- Closes the underside of a coolant pump's chamber and lets liquid in at its centre.
- Datum: the chamber's flat lower face, on the shaft axis. The face is 105 mm across, with three M5 threads on a 94 mm circle at 12°, 132° and 252°.
- The 64 mm impeller's vanes run 0.8 mm above the datum and begin about 12 mm from the axis. Its 15 mm washer and 9.5 mm screw head reach 4.1 mm below the datum.
- The chamber spreads to 46.5 mm radius at most and holds up to 0.6 bar.
- The pump is lowered through a 109 mm hole, and stands on this end on the bench: 7.5 kg.
- Water-mix coolant with chips, 0 to 60 °C. About half of 65 L/min enters here.
- Removed with hand tools to clear chips. 12,000 a year.

The cover must stay flat beside vanes that clear it by only 0.8 mm, and it lives in coolant. A plain disc of sand-cast iron, faced on both sides, does both. It is 105 mm across, like the chamber's face, and 6 mm thick.

At 0.6 bar the plate formula 1.24·p·r²/t², which takes the rim as supported all round, gives 1.24 × 0.06 × 47²/6² = 4.6 MPa, roughly doubled at the central hole. That is little for grey iron.

The inlet is 28 mm across. Round the 15 mm washer it leaves a 6.5 mm ring, wide enough for chips. A 2.5 mm bevel at its mouth eases the liquid in.

Three 5.5 mm holes take M5 screws. The joint is metal to metal with no gasket, because a small leak only returns to the tank. The rim has 2° of draft to leave the sand.

CAD program (build123d, mm):

```python
"""Volute cover: z = 0 is its underside, where the inlet is bevelled; the datum, the chamber's lower face, is at z = 6."""

from math import cos, radians, sin, tan
from build123d import *

FOOT_D = 105
COVER_PCD = 94
COVER_ANGLE = 12
COVER_T = 6
INLET_D, INLET_BELL = 28, 2.5
CLEAR = {4: 4.5, 5: 5.5}


def polar(r, angle):
    return r * cos(radians(angle)), r * sin(radians(angle))


def lean(length, angle):
    return length * tan(radians(angle))


COVER_HOLES = [polar(COVER_PCD / 2, COVER_ANGLE + 120 * k) for k in range(3)]


def turned(points, round_at=(), radius=1):
    """A solid of revolution about z from (r, z) corners; those numbered in round_at are rounded."""
    with BuildPart() as part:
        with BuildSketch(Plane.XZ) as section:
            Polygon(*points, align=None)
            if round_at:
                fillet([section.vertices().sort_by_distance(points[k])[0] for k in round_at], radius)
        revolve()
    return part.part


with BuildPart() as part:
    add(turned([(INLET_D / 2 + INLET_BELL, 0), (FOOT_D / 2 - lean(COVER_T, 2), 0), (FOOT_D / 2, COVER_T),
                (INLET_D / 2, COVER_T), (INLET_D / 2, INLET_BELL)]))
    with Locations(*COVER_HOLES):
        Hole(CLEAR[5] / 2)

result = part.part
```
